The label names a micro servo and bridges the two joints of its three-part plastic case. It goes on a flat side 22.5 mm long, on which the joints lie 6.7 and 15.7 mm above the base and the surface runs from the base to 22.6 mm. The body is 12.2 mm thick here and must still pass through a 13 mm panel opening with the label on, the case sides slope by half a degree, and the air may be damp and at 60 °C; 500,000 are needed a year.

Adhesive PET film suits this: it hardly swells in damp air, and at 0.1 mm it bends over the small step at the upper joint. It brings the body to 12.3 mm, well inside the 13 mm opening.

The joints are 9.0 mm apart. A height of 12.4 mm covers that and leaves 3.4 mm to share between the outer shells. The label is stuck on with its middle 11.2 mm above the base, which gives each outer shell 1.7 mm. With the middle 1.4 mm lower, at 9.8 mm, its top edge would be at 16.0 mm and lap only 0.3 mm onto the top shell, which a label stuck on slightly low would miss. The length of 18.0 mm stays 2.2 mm from each end of the case, so a slightly crooked label does not hang over an edge.

The outline is a plain rectangle that a steel-rule die cuts in one stroke. Its corners are rounded to 0.5 mm, since sharp ones lift first when the servo is handled.

The part in CadQuery (millimetres):

```python
"""Label, drawn lying flat. The origin is the middle of its adhesive face, which goes 11.2 mm above the case's base."""

import cadquery as cq

CORNER = 0.5
LABEL_LENGTH = 18.0
LABEL_HEIGHT = 12.4
LABEL_THICK = 0.1

result = (
    cq.Workplane("XY")
    .rect(LABEL_LENGTH, LABEL_HEIGHT)
    .extrude(LABEL_THICK)
    .edges("|Z")
    .fillet(CORNER)  # the cutting rule rounds the corners
)
```
